A satellite antenna on a mower needs a lid that radio signals pass through. The antenna is 94 mm across and sits in a round plastic pod of 148 mm outside diameter. It rises 9 mm above the plane where the lid's rim rests on a thin rubber gasket. The pod has three 3.8 mm holes on a 120 mm circle, reached from below; screws may stand up to 10 mm above the rim plane. The lid must shed rain and sprinkler water, keep its colour in years of sun, and show no screws on top. Each mower carries two, so 400 are made a year.

Metal is ruled out by the signal, so the lid is plastic, and ASA stands sunlight without paint. At 400 a year a small mould for a simple dome is reasonable.

The wall is 2.5 mm throughout. An 8 mm rim, slightly drafted, carries a crown that rises another 23 mm, so water runs off. The middle is 28.5 mm high inside, which leaves about 19 mm of air above the antenna.

Three posts on the 120 mm circle take thread-forming screws from below, so the top stays unbroken. Each post has a 2.8 mm pilot for a 3.5 mm screw. The pilots are moulded, so nothing has to be drilled. They stop about 3 mm below the outer surface, and no water path opens. The posts are only about 6 mm across, which limits sink marks on the dome.

The part in CadQuery (millimetres):

```python
"""Antenna cap."""

import math
import cadquery as cq


def circle(d, count, first=0):
    return [(d / 2 * math.cos(a), d / 2 * math.sin(a)) for a in (math.radians(first + 360 * k / count) for k in range(count))]


def peg(d, at, z0, z1, draft=0.6):
    """A round post or pin that is d across at z0 and tapers toward z1."""
    tip = d / 2 - abs(z1 - z0) * math.tan(math.radians(draft))
    return cq.Workplane(obj=cq.Solid.makeCone(d / 2, tip, z1 - z0, cq.Vector(*at, z0)))


def dome(r, rim, rise, inset=0):
    """A drafted rim under a basket-handle crown."""
    slant = math.hypot(r, rise)
    small, large = (slant * (slant - r + rise) / (2 * r), slant * (slant + r - rise) / (2 * rise))
    lean = math.atan2(r - small, large - rise)

    def crown(a):
        return ((large - inset) * math.sin(a), rim + rise - large + (large - inset) * math.cos(a))

    def shoulder(a):
        return (r - small + (small - inset) * math.sin(a), rim + (small - inset) * math.cos(a))

    joint = shoulder(lean)
    return (
        cq.Workplane("XZ")
        .moveTo(0, rim + rise - inset)
        .threePointArc(crown(lean / 2), joint)
        .threePointArc(shoulder((lean + math.pi / 2) / 2), (r - inset, rim))
        .lineTo(r - inset + rim / 60, 0)
        .lineTo(0, 0)
        .close()
        .revolve(360, (0, 0, 0), (0, 1, 0))
    )


POD_D = 148
POD_SCREWS = circle(120, 3, 60)
size = (POD_D / 2, 8, 23)
wall = 2.5
screws = POD_SCREWS
pilot = 2.8

part = dome(*size).cut(dome(*size, wall))
for at in screws:
    part = part.union(peg(2.2 * pilot, at, 0, size[1] + size[2], -0.6).intersect(dome(*size, wall / 2)))
for at in screws:
    part = part.cut(peg(pilot, at, 0, size[1] + size[2]).intersect(dome(*size, wall + 0.5)))

result = part
```
